Hollow input shaft of a robot reducer, with cables running through it. Heights are from its inner end.

1. Cables need 38 mm clear.
2. Inner bearing: 50 mm bore, heights 1 to 7, against a shoulder at 7.
3. Two planet gears, 39 teeth, module 1, 20 degrees, 48 mm off the axis, heights 8 to 14. The shaft must drive them.
4. A separate input wheel is pressed on from the outer end: bore 51 mm, resting at 19.5. Its hub reaches down to 17, with a slot 52.2 mm wide across it. It ends at 29.
5. The host's bearing, 50 mm bore and 7 wide, stands on the wheel's end, from 29.
6. Torque is 50 N m at an emergency stop.
7. We hob gears but can't shape or grind teeth. 3,000 a year.

The planets' position settles the gear: 2 x 48 - 39 = 57 teeth. Its root circle is 54.5 mm, which leaves room for a tube of 43 mm bore inside the 50 mm bearings.

Tube and sun are one piece, turned from hollow bar in 16MnCr5, hobbed and carburised. With the wheel still off, nothing stands beside the sun wider than a 54 mm neck, just below the tooth roots, so the hob runs out freely.

The wheel's seat is 51.05 mm, a 0.05 mm press fit. Two flats, 52 mm apart at the neck's top, enter the hub's slot and hold the torque should the fit slip.

Each 50 mm seat is ground 0.012 mm oversize for a light press fit. A relief groove 0.5 mm deep beside each shoulder lets the grinding wheel run out, so the bearings sit square. The wall under it is still 3 mm.

The part in build123d (millimetres):

```python
"""Centre gear. Z points to the outer end; the inner end lies at Z = 2.5, so each Z here is the brief's height plus 2.5."""

from math import acos, cos, degrees, hypot, pi, radians, sin, tan
from build123d import *

SEAT_FIT = 0.012
EDGE, FINE_EDGE = 0.5, 0.3  # edge breaks and lead-ins, and those of teeth and small parts
PRESSURE_ANGLE = 20
MODULE = 1
SUN_TEETH = 57
BACKLASH = 0.03
PLANET_Z, PLANET_W = 10.5, 6
WHEEL_TOP = 30
PLATE_TOP = 9.5
CENTRE_BORE = 50
TUBE_BORE = 43
SHOULDER_H = 1.5
SEAT_L = 7
TUBE_FOOT, SHOULDER_TOP = PLATE_TOP - SEAT_L, WHEEL_TOP + SHOULDER_H
TUBE_TOP = SHOULDER_TOP + SEAT_L
RELIEF_W, RELIEF_R, RELIEF_RAMP = 2.5, 0.5, 1.4  # the grinding wheel runs out in an undercut at each seat, after DIN 509 E
NECK_D, NECK_R = 54, 1  # the sun's cutter runs out here
SUN_FOOT, SUN_TOP = PLANET_Z, PLANET_Z + PLANET_W + FINE_EDGE
WHEEL_BORE, WHEEL_FIT, NECK_TOP = 51, 0.05, 22
FLATS, FLATS_FOOT = 52, 19


def polar(r, angle):
    return r * cos(radians(angle)), r * sin(radians(angle))


def section(corners):
    """Half a section for revolving about Z. A corner is (diameter, height) or (diameter, height, chamfer)."""
    with BuildSketch(Plane.XZ) as sketch:
        Polygon(*[(d / 2, z) for d, z in chamfered(corners)], align=None)
    return sketch.sketch


def chamfered(corners):
    """The corners as (diameter, height), each chamfer as its two ends."""
    points = []
    for k, (d, z, *edge) in enumerate(corners):
        if not edge:
            points.append((d, z))
            continue
        for other in (corners[k - 1], corners[(k + 1) % len(corners)]):
            share = edge[0] / hypot((other[0] - d) / 2, other[1] - z)
            points.append((d + (other[0] - d) * share, z + (other[1] - z) * share))
    return points


def corner_edge(part, d, z):
    """The round edge of a turned part at that diameter and height."""
    return part.edges().filter_by(GeomType.CIRCLE).sort_by_distance((d / 2, 0, z))[0]


def half_tooth(r, module, teeth, angle, shift, thinning):
    """Half the angle that an involute tooth spans at radius r."""
    alpha, pitch_r = radians(angle), module * teeth / 2
    at_r = acos(min(1, pitch_r * cos(alpha) / r))
    thickness = module * (pi / 2 + 2 * shift * tan(alpha)) - thinning
    return degrees(thickness / (2 * pitch_r) + tan(alpha) - alpha - tan(at_r) + at_r)


def patterned(edges, count):
    """The face inside one pitch of an outline, repeated round Z."""
    face = Face(Wire([edge.rotate(Axis.Z, k * 360 / count) for k in range(count) for edge in edges]))
    return face if face.normal_at().Z > 0 else -face


def toothed(module, teeth, root_d, tip_d, angle=PRESSURE_ANGLE, shift=0, thinning=BACKLASH, foot=0.0):
    """Outline of involute teeth, one of them on +X. foot: the height of the fillet at the root."""
    radii = [root_d / 2 + foot + (tip_d / 2 - root_d / 2 - foot) * k / 2 for k in range(3)]
    flank = [(r, half_tooth(r, module, teeth, angle, shift, thinning)) for r in radii]
    toe = flank[0][1] + degrees(0.85 * foot / (root_d / 2))
    with BuildLine() as tooth:
        for side in (-1, 1):
            edge = ThreePointArc(*[polar(r, side * half) for r, half in flank])
            if foot:
                TangentArc(edge @ 0, polar(root_d / 2, side * toe), tangent=-(edge % 0))
        ThreePointArc(*[polar(tip_d / 2, side * flank[-1][1]) for side in (-1, 0, 1)])
        ThreePointArc(*[polar(root_d / 2, 180 / teeth + side * (180 / teeth - toe)) for side in (-1, 0, 1)])
    return patterned(tooth.edges(), teeth)


def tip_d(module, teeth):
    return module * (teeth + 2)


def tooth_gaps(outline, outside_d):
    """What the cutter takes out of a blank."""
    return Face(Wire.make_circle(outside_d / 2 + 1), [outline.outer_wire()])


def gear_gaps(module, teeth):
    outside = tip_d(module, teeth)
    return tooth_gaps(toothed(module, teeth, module * (teeth - 2.5), outside + 0.2, foot=0.3 * module), outside)


SUN_D = tip_d(MODULE, SUN_TEETH)
TUBE_D = CENTRE_BORE + SEAT_FIT
WHEEL_SEAT = WHEEL_BORE + WHEEL_FIT
RELIEFS = ((PLATE_TOP, -1), (SHOULDER_TOP, 1))  # the shoulder's height, and the way to the tube's end
CENTRE_SECTION = [
    (TUBE_BORE, TUBE_TOP, EDGE / 2), (TUBE_BORE, TUBE_FOOT, EDGE / 2), (TUBE_D, TUBE_FOOT, EDGE), (TUBE_D, PLATE_TOP),
    (NECK_D, PLATE_TOP), (SUN_D, SUN_FOOT), (SUN_D, SUN_TOP, FINE_EDGE), (NECK_D, SUN_TOP), (NECK_D, NECK_TOP),
    (WHEEL_SEAT, NECK_TOP), (WHEEL_SEAT, SHOULDER_TOP - 2 * EDGE), (TUBE_D, SHOULDER_TOP), (TUBE_D, TUBE_TOP, EDGE)]

sun_gaps = gear_gaps(MODULE, SUN_TEETH)
with BuildPart() as gear:
    revolve(section(CENTRE_SECTION), Axis.Z)
    fillet(corner_edge(gear, NECK_D, SUN_TOP), NECK_R)
    for shoulder, way in RELIEFS:
        with BuildSketch(Plane.XZ):
            with BuildLine():
                seat, floor = TUBE_D / 2, TUBE_D / 2 - RELIEF_R
                ramp = Polyline((seat, shoulder), (seat, shoulder + way * RELIEF_W), (floor, shoulder + way * (RELIEF_W - RELIEF_RAMP)), (floor, shoulder + way * RELIEF_R))
                TangentArc(ramp @ 1, ramp @ 0, tangent=(0, -way))
            make_face()
        revolve(axis=Axis.Z, mode=Mode.SUBTRACT)
    extrude(Pos(0, 0, PLATE_TOP) * sun_gaps, amount=SUN_TOP + NECK_R - PLATE_TOP, dir=(0, 0, 1), mode=Mode.SUBTRACT)
    with BuildSketch(Plane.XY.offset(FLATS_FOOT)):
        Circle(SUN_D / 2)
        Rectangle(SUN_D + 2, FLATS, mode=Mode.SUBTRACT)
    extrude(amount=NECK_TOP - FLATS_FOOT, mode=Mode.SUBTRACT)

result = gear.part
```
